The upper flank of a low factory vehicle needs a removable cover that also carries two cooling fans.

Datum: the vehicle's middle; x along the flank, y outward, z from the floor.

- It fills the flank from x = -526 to 140, with 1 mm left at each end for a seam.
- The end cover beside it has its shoulder at y 421, z 329. Below, its wall leans out by 1.1°; above, it slopes in to y 400, z 340.
- Support: a flat rail at z 337.1, y 370 to 395, with M4 nuts at y 384, x -460 and 0.
- The frame's plate ends at y 416, underside z 185.2. A sensor's view begins below z 181.
- A moving deck comes down to z 349.
- Fans: 80 mm (holes 71.5 square) at x -425, z 247; 92 mm (82.5 square) at x -284, z 241. Fingers must stay out (IP20).
- 240 a year.

The section is the same from end to end, so the panel is folded, not formed: 1.9 mm 5052 aluminium, laser-cut flat with all its openings, then bent three times with 3 mm inside radius and powder-coated. This alloy bends without cracking at that radius and keeps the cover light.

The wall leans by the same 1.1° as the end cover, and the shoulder and slope follow it, so the faces run on across the seam, with a step of about 1 mm at the top. The top flange lies on the rail and takes two M4 screws from above. Its top at 339 mm leaves 10 mm to the deck, enough for button heads. The bottom lip turns in 5.5 mm under the frame plate's edge and stiffens the foot.

The small vent has seven rings of 2.5 mm slots, tied by four 3 mm webs. The large one has 28 slots of 14 x 4.5 mm. Both keep a finger out.

The part in FreeCAD (millimetres):

```python
"""Long panel, drawn with its outside toward -y: the brief's y, outward, is -y here; x and z are the brief's."""

import FreeCAD as App
import Part
from FreeCAD import Vector
from math import atan2, cos, pi, radians, tan

PANEL_T = 1.9
CLEAR = {3: 3.4, 4: 4.5, 5: 5.5, 6: 6.6, 8: 9, 10: 11, 12: 13}
DECK_W = 800
FLANK = 421
BODY_Z = 181
SHOULDER_Z = 329
TOP_Z = 339
MOUTH_Y = 370
END_SEAM, MID_SEAM, SEAM = 526, 140, 2
DRAFT = 1.1  # the wall leans as the end cover's does
PANEL_BEND, HOOK_Y = 3, 410.5
FAN_A_X, FAN_A_Z, FAN_A, FAN_A_HOLES = -425, 247, 80, 71.5  # 80 mm fan
FAN_B_X = -284
FAN_B_Z = 241
FAN_B_HOLES = 82.5
VENT_SLOT, VENT_PITCH, VENT_RINGS, VENT_WEB = 2.5, 5.5, 7, 3
LOUVRE_L, LOUVRE_W, LOUVRE_PITCHES, LOUVRES = 14, 4.5, (17, 10.5), (4, 7)
TOP_SCREW_Y = 384
LONG_TOP_XS = (-460, 0)
SIDES = (-1, 1)


def grid(length, width):
    return [(i * length / 2, j * width / 2) for i in SIDES for j in SIDES]


def folded(corners, thickness, radius):
    """The section of a bent sheet from the corners of its middle line and the inside radius of its bends."""
    ways = [(b - a).normalize() for a, b in zip(corners, corners[1:])]
    sides, ends = [], []
    for out in (thickness / 2, -thickness / 2):
        lefts = [Vector(0, -w.z, w.y) * out for w in ways]
        first = last = corners[0] + lefts[0]
        edges = []
        for k in range(len(ways) - 1):
            half = ways[k].getAngle(ways[k + 1]) / 2
            corner, cut, inward = corners[k + 1], (radius + thickness / 2) * tan(half), (ways[k + 1] - ways[k]).normalize()
            start, end = corner - ways[k] * cut + lefts[k], corner + ways[k + 1] * cut + lefts[k + 1]
            middle = corner + inward * ((radius + thickness / 2) * (1 / cos(half) - 1)) + (lefts[k] + lefts[k + 1]).normalize() * (thickness / 2)
            edges += [Part.LineSegment(last, start).toShape(), Part.Arc(start, middle, end).toShape()]
            last = end
        finish = corners[-1] + lefts[-1]
        edges.append(Part.LineSegment(last, finish).toShape())
        sides.append(edges)
        ends.append((first, finish))
    left, right = sides
    (left_start, left_end), (right_start, right_end) = ends
    return Part.Face(Part.Wire([*left, Part.LineSegment(left_end, right_end).toShape(),
                                *reversed(right), Part.LineSegment(right_start, left_start).toShape()]))


def lean(height):
    return height * tan(radians(DRAFT))


def on_flank(x, z):
    """The place on the wall's outer face at x and z, with its z pointing out and its y upward."""
    return App.Placement(Vector(x, -FLANK - lean(SHOULDER_Z - z), z), App.Rotation(Vector(1, 0, 0), 90 - DRAFT))


def panel_section(x):
    half, bevel = PANEL_T / 2, atan2(TOP_Z - SHOULDER_Z, FLANK - DECK_W / 2)
    shoulder = SHOULDER_Z - half * tan((pi / 2 - bevel) / 2)
    points = [(-HOOK_Y, BODY_Z + half), (half - FLANK - lean(SHOULDER_Z - BODY_Z - half), BODY_Z + half), (half - FLANK - lean(SHOULDER_Z - shoulder), shoulder),
              (half * tan(bevel / 2) - DECK_W / 2, TOP_Z - half), (-MOUTH_Y, TOP_Z - half)]
    return folded([Vector(x, y, z) for y, z in points], PANEL_T, PANEL_BEND)


def cylinder(radius, x=0, y=0, z=0):
    """A cutter reaching two sheet thicknesses to each side of z."""
    return Part.makeCylinder(radius, 4 * PANEL_T, Vector(x, y, z - 2 * PANEL_T))


def louvre(x, y):
    r, h, z = LOUVRE_W / 2, (LOUVRE_L - LOUVRE_W) / 2, -2 * PANEL_T
    a, b = Vector(x - h, y - r, z), Vector(x + h, y - r, z)
    c, d = Vector(x + h, y + r, z), Vector(x - h, y + r, z)
    outline = Part.Wire([
        Part.LineSegment(a, b).toShape(),
        Part.Arc(b, Vector(x + h + r, y, z), c).toShape(),
        Part.LineSegment(c, d).toShape(),
        Part.Arc(d, Vector(x - h - r, y, z), a).toShape(),
    ])
    return Part.Face(outline).extrude(Vector(0, 0, 4 * PANEL_T))


LONG_FROM, LONG_L = SEAM / 2 - END_SEAM, END_SEAM + MID_SEAM - SEAM
FAN_A_AT, FAN_B_AT = on_flank(FAN_A_X, FAN_A_Z), on_flank(FAN_B_X, FAN_B_Z)


def make_long_panel():
    panel = panel_section(LONG_FROM).extrude(Vector(LONG_L, 0, 0))

    webs = [
        Part.makeBox(2 * FAN_A, VENT_WEB, 4 * PANEL_T, Vector(-FAN_A, -VENT_WEB / 2, -2 * PANEL_T)),
        Part.makeBox(VENT_WEB, 2 * FAN_A, 4 * PANEL_T, Vector(-VENT_WEB / 2, -FAN_A, -2 * PANEL_T)),
    ]
    fan_a = []
    for k in range(VENT_RINGS, 0, -1):
        ring = cylinder(k * VENT_PITCH + VENT_SLOT / 2).cut(cylinder(k * VENT_PITCH - VENT_SLOT / 2))
        for web in webs:
            ring = ring.cut(web)
        fan_a += ring.Solids
    fan_a += [cylinder(CLEAR[4] / 2, x, y) for x, y in grid(FAN_A_HOLES, FAN_A_HOLES)]

    fan_b = [louvre((i - (LOUVRES[0] - 1) / 2) * LOUVRE_PITCHES[0], (j - (LOUVRES[1] - 1) / 2) * LOUVRE_PITCHES[1])
             for i in range(LOUVRES[0]) for j in range(LOUVRES[1])]
    fan_b += [cylinder(CLEAR[4] / 2, x, y) for x, y in grid(FAN_B_HOLES, FAN_B_HOLES)]

    cutters = [s.transformed(FAN_A_AT.toMatrix()) for s in fan_a]
    cutters += [s.transformed(FAN_B_AT.toMatrix()) for s in fan_b]
    cutters += [cylinder(CLEAR[4] / 2, x, -TOP_SCREW_Y, TOP_Z) for x in LONG_TOP_XS]
    return panel.cut(cutters)


result = make_long_panel()
Part.show(result)
```
